Six control surfaces on each of our foam model aircraft are moved by pushrods. Design one horn that suits them all and can't tear out of the foam.

Distances run aft from the surface's hinge line and out from the face that carries the horn. The rod's clevis has jaws 2.4 mm apart and 5 mm wide, closed on a brass bush 3 mm across, on which the horn turns. The bush's centre is on the hinge line, 11.5 mm out. On some surfaces a hinge film covers the first 8 mm of the face. The shallowest surface ends 35 mm aft.

On the far side a 1 mm backplate has two 3.2 mm holes, 13 and 22 mm aft, and 3.6 mm of foam lies between it and the horn. The strongest rod pull is 22 N, fore and aft. Expect knocks in the grass and in car boots.

Need: 30,000 a year.

Glue on a foam face tears off with a skin of foam, so the horn should clamp through it. I mould it in PA6, which is tough, wears well on a brass bush and lets its studs be headed by heat.

Two 3 mm studs pass through the foam and the backplate, and are then staked into heads 1 mm high, which taper from 5 mm across to 3.8 mm. With these heads moulded on, the horn would not go through the backplate's 3.2 mm holes. So the studs are moulded straight and 6.8 mm long from the foot: 4.6 mm for the foam and the backplate, and 2.2 mm to melt into the head's 15.3 mm³. The rod's 22 N at 11.5 mm is 0.25 N m; over the 9 mm between the studs that is 28 N each, or 4 MPa.

The foot is 17.8 × 8 mm and 1.6 mm thick. It starts 8.2 mm aft, just clear of the hinge film, so the blade leans forward to bring its eye over the hinge line. There the surface moves alike both ways.

The eye has a 3.2 mm hole for the 3 mm bush. At 2 mm thick it has 0.2 mm of play to each jaw. The blade thickens to 3.2 mm at the foot, where a sideways knock bends it most.

The part in CadQuery (millimetres):

```python
"""Horn, as moulded. Its straight studs are then heat-staked over the backplate, so that the foam is held between the two."""

import math
import cadquery as cq

HORN_H, HORN_T, HORN_X, HORN_FOOT = 11.5, 2, (8.2, 26), (8, 1.6)
HORN_HOLE, HORN_EYE, HORN_ROOT_T = 3.2, 3.4, 3.2
STUD_X, STUD_D, STUD_MELT = (13, 22), 3, 2.2  # through the foam and the backplate; the length that melts into a head 1 high, 5 across at its foot and 3.8 at its top
BACKPLATE = (18.4, 9.4, 1)
BACKPLATE_Z = 3.6


def middle(pair):
    return (pair[0] + pair[1]) / 2


def span(pair):
    return pair[1] - pair[0]


def both_sides(rows):
    """A closed outline from rows of x and half width."""
    return [(x, -half) for x, half in rows] + rows[::-1]


def polar(angle, radius):
    return radius * math.cos(math.radians(angle)), radius * math.sin(math.radians(angle))


def horn_body(stud):
    """Z is 0 on the control surface and runs into the foam, so that the blade stands out toward -Z; X is measured from the hinge. The blade thickens toward its foot against knocks."""
    eye = [(x, z - HORN_H) for x, z in (polar(angle, HORN_EYE - 0.1) for angle in (145, -55))]
    flank = [(-HORN_H - 2 * HORN_EYE, HORN_T / 2), (HORN_EYE + 0.2 - HORN_H, HORN_T / 2), (-HORN_FOOT[1], HORN_ROOT_T / 2), (0, HORN_ROOT_T / 2)]
    blade = (
        cq.Workplane("XZ")
        .polyline([(HORN_X[0], 0), *eye, (HORN_X[1] - 3, -HORN_FOOT[1]), (HORN_X[1] - 3, 0)])
        .close()
        .extrude(HORN_ROOT_T, both=True)
        .moveTo(0, -HORN_H)
        .circle(HORN_EYE)
        .extrude(HORN_ROOT_T, both=True)
        .moveTo(0, -HORN_H)
        .circle(HORN_HOLE / 2)
        .extrude(HORN_ROOT_T, both=True, combine="cut")
    )
    thickness = cq.Workplane("ZY").polyline(both_sides(flank)).close().extrude(HORN_X[1], both=True)
    foot = cq.Workplane(origin=(middle(HORN_X), 0, -HORN_FOOT[1])).box(
        span(HORN_X), *HORN_FOOT, centered=(True, True, False)
    )
    studs = cq.Workplane().pushPoints([(x, 0) for x in STUD_X]).circle(STUD_D / 2).extrude(stud)
    return blade.intersect(thickness).union(foot).union(studs)


grip = BACKPLATE_Z + BACKPLATE[2]

result = horn_body(grip + STUD_MELT)
```
